- Seals a round motor cap to its housing on a painting robot.
- Datum: the common centre of both rims.
- Housing rim: flat, from R79 to R86.25, with a Ø14 boss round each screw.
- Cap rim: flat, from R81.25 to R86.25, widened round the screws.
- Screws: four M5 on R80, at 90° to each other.
- Gap between the rims when closed: 1.2 mm.
- It meets water-borne paint, cleaning agents and traces of gear grease; IP54.
- The cap comes off for service and goes back on the same seal.
- Yearly need: 300.

The screws are 113 mm apart, so the seal has to be soft enough to fill the gap between them. I take sheet 1.5 mm thick, which the closed joint squeezes by 20 %. Fluororubber stands grease, white spirit and neutral water-based cleaners. Ketones and esters, such as acetone and butyl acetate, swell it and must be kept off this joint.

The band is Ø158.5 to Ø171.5, 6.5 mm wide. About 4.5 mm of its width is pressed by the cap. It is cut half a millimetre short of the outer edge, and the squeeze pushes it out by about as much: 0.3 x 4.5 / 1.2 = 1.1 mm, roughly half of it to each side. Closed, it shows as a thin line about flush with the rims.

The screws lie near the band's inner edge, and a plain ring would tear there. Lugs of Ø15 surround the Ø5.5 holes, and also hold the gasket in place while the cap goes on. The shape is flat, so a steel-rule die cuts it in one stroke.

CAD program (build123d, mm):

```python
"""Elbow gasket."""

import math
from typing import NamedTuple
from build123d import *

DRAFT = 1
SLOPE = math.tan(math.radians(DRAFT))
GASKET, GASKET_FREE = 1.2, 1.5  # as squeezed and as cut
PITCH = {3: 0.5, 4: 0.7, 5: 0.8, 6: 1, 8: 1.25, 10: 1.5, 16: 1, 20: 1.5, 36: 1.5}
CLEARANCE = {3: 3.4, 4: 4.5, 5: 5.5, 6: 6.6, 8: 9, 10: 11}
CAP_WALL = 5
ELBOW_R = 88
ELBOW_END = 100
ELBOW_CAP_END = 147
ELBOW_CHAMFER = 18
ELBOW_CHAMFER_ANGLE = 40
ELBOW_SCREW_R, ELBOW_POCKET, ELBOW_LEDGE = 80, 12, 7


def top(z, x=0, y=0):
    return Plane((x, y, z), (1, 0, 0), (0, 0, 1))


def polar(r, angle, centre=(0, 0)):
    return centre[0] + r * math.cos(math.radians(angle)), centre[1] + r * math.sin(math.radians(angle))


def ring_of(pcd, count, start=0):
    return [polar(pcd / 2, start + 360 * k / count) for k in range(count)]


def facing_up(face):
    return face if face.normal_at().Z > 0 else -face


def rounded(before, p, after, size):
    """Where the corner at p starts, its middle, and where it ends; a negative size is a chamfer."""
    a, b = (before - p).normalized(), (after - p).normalized()
    half = math.acos(max(-1, min(1, a.dot(b)))) / 2
    leg = size / math.tan(half) if size > 0 else -size
    return p + a * leg, p + (a + b).normalized() * (size / math.sin(half) - size) if size > 0 else None, p + b * leg


def wire_through(runs, last):
    edges = []
    for (start, middle, end), following in zip(runs, [*(run[0] for run in runs[1:]), last]):
        if (end - start).length > 1e-6:
            edges.append(Edge.make_line(start, end) if middle is None else Edge.make_three_point_arc(start, middle, end))
        if (following - end).length > 1e-6:
            edges.append(Edge.make_line(end, following))
    return Wire(edges)


def outline(points):
    """A face through corners (u, v), or (u, v, radius) where they are rounded; a negative radius is a chamfer."""
    at = [Vector(*point[:2]) for point in points]
    runs = [rounded(at[k - 1], at[k], at[(k + 1) % len(at)], point[2] if len(point) > 2 else 0) for k, point in enumerate(points)]
    return facing_up(Face(wire_through(runs, runs[0][0])))


def disc(d, centre=(0, 0)):
    return Face(Wire.make_circle(d / 2, Plane((*centre, 0))))


def slot(w, a, b):
    """A slot between two centres."""
    along = (Vector(*b) - Vector(*a)).normalized() * (w / 2)
    side = Vector(-along.Y, along.X)
    return outline([(p.X, p.Y, w / 2) for p in (Vector(*b) + along + side, Vector(*a) - along + side, Vector(*a) - along - side, Vector(*b) + along - side)])


def slab(face, start, end, at=Plane.XY, taper=0):
    """The face drawn along the plane's normal from start to end, narrowing by the taper in degrees."""
    face, way = at.offset(start) * face, at.z_dir * (end - start)
    return Solid.extrude_taper(face if end > start else -face, way, taper) if taper else Solid.extrude(face, way)


def turned(section, at=Plane.XY):
    """The section (radius, height) turned about the plane's normal."""
    return at * Solid.revolve(Plane.XZ * outline(section), 360, Axis.Z)


def cut(*tools):
    add(list(tools), mode=Mode.SUBTRACT)


class Holes(NamedTuple):
    """Like holes in one face: "drill", "ream through", "tap through", or the blind "ream", "jig ream" and "tap", under which the drill runs on."""
    face: Plane
    spots: list
    d: float
    depth: float
    kind: str = "drill"
    sink: tuple = None  # counterbore: diameter, depth
    fine: float = None

    @property
    def pitch(self):
        return self.fine or PITCH.get(self.d, 0)

    @property
    def core(self):
        return round(self.d - (self.pitch if "tap" in self.kind else 0.2 if "ream" in self.kind else 0) + 0.001, 1)

    @property
    def blind(self):
        return self.kind in ("tap", "ream", "jig ream")

    @property
    def drilled(self):
        return self.depth + {"tap": 2 * self.pitch, "ream": 1, "jig ream": 0.5}.get(self.kind, 0)

    def tools(self):
        r = self.d / 2
        floor = [(0, -self.drilled - 0.3 * self.core * (self.kind == "jig ream")), (self.core / 2, -self.drilled), (self.core / 2, -self.depth)] if self.blind else [(0, -self.depth)]
        mouth = [(r, -self.sink[1]), (self.sink[0] / 2, -self.sink[1]), (self.sink[0] / 2, 0)] if self.sink else [(r, 0)]
        one = turned([*floor, (r, -self.depth), *mouth, (0, 0)])
        return [one.moved(place) for place in self.places()]

    def places(self):
        return [self.face.location * Pos(*spot) for spot in self.spots]

    def threads(self):
        return [{"male": False, "d": self.d, "pitch": self.pitch, "from": list(p.position), "to": list((p * Pos(0, 0, -self.depth)).position)} for p in self.places()]


def cleared(face, spots, m, depth, sink=None):
    return Holes(face, spots, CLEARANCE[m], depth, sink=sink)


def drill(*holes):
    cut(*[tool for group in holes for tool in group.tools()])


def sheet_of(sketch, thickness, *holes):
    with BuildPart() as part:
        extrude(sketch, thickness, dir=(0, 0, 1))
        if holes:
            drill(*holes)
    return part.part


def gasket_of(outer, inner, spots, m, lug=0):
    """A flat gasket between two outlines, with a lug of that diameter round each screw."""
    with BuildSketch() as shape:
        add(outer)
        add(inner, mode=Mode.SUBTRACT)
        if lug:
            with Locations(spots):
                Circle(lug / 2)
            add(outer, mode=Mode.INTERSECT)
        with Locations(spots):
            Circle(CLEARANCE[m] / 2, mode=Mode.SUBTRACT)
    return shape.sketch


class Cap(NamedTuple):
    shape: object  # its outline for a radius
    r: float
    depth: float
    chamfer: float
    angle: float
    pockets: list  # each screw's place, and the way its pocket opens
    pocket: float
    ledge: float
    screw: int

    def body(self, wall=0):
        knee, start = self.depth - self.chamfer - wall / 3, -1 if wall else 0
        with BuildPart() as cap:
            add(slab(self.shape(self.r - wall), start, knee, taper=DRAFT))
            extrude(cap.faces().sort_by(Axis.Z)[-1], self.depth - wall - knee, taper=self.angle)
        return cap.part

    def casting(self):
        boss = self.pocket / 2 + CAP_WALL - 1
        with BuildPart() as room:
            add(self.body(CAP_WALL))
            cut(*[turned([(0, -2), (boss, -2), (boss + 2 * self.depth * SLOPE, self.depth), (0, self.depth)], top(0, *spot)) for spot, _ in self.pockets])
        with BuildPart() as cap:
            add(self.body())
            cut(room.part)
        return cap.part

    def holes(self):
        return cleared(top(self.ledge), [spot for spot, _ in self.pockets], self.screw, self.ledge)

    def finished(self):
        with BuildPart() as cap:
            add(self.casting())
            cut(*[slab(slot(self.pocket, spot, polar(20, way, spot)), self.ledge, self.depth) for spot, way in self.pockets])
            drill(self.holes())
        return cap.part

    def gasket(self):
        return gasket_of(self.shape(self.r - 0.5), self.shape(self.r - 7), self.holes().spots, self.screw, 2 * self.screw + 5)


ELBOW_RIM_R = ELBOW_R - ELBOW_END * SLOPE
ELBOW_SPOTS = ring_of(2 * ELBOW_SCREW_R, 4)
ELBOW_CAP = Cap(lambda r: disc(2 * r), ELBOW_RIM_R, ELBOW_CAP_END - ELBOW_END - GASKET, ELBOW_CHAMFER, ELBOW_CHAMFER_ANGLE, list(zip(ELBOW_SPOTS, range(0, 360, 90))), ELBOW_POCKET, ELBOW_LEDGE, 5)

result = sheet_of(ELBOW_CAP.gasket(), GASKET_FREE)
```
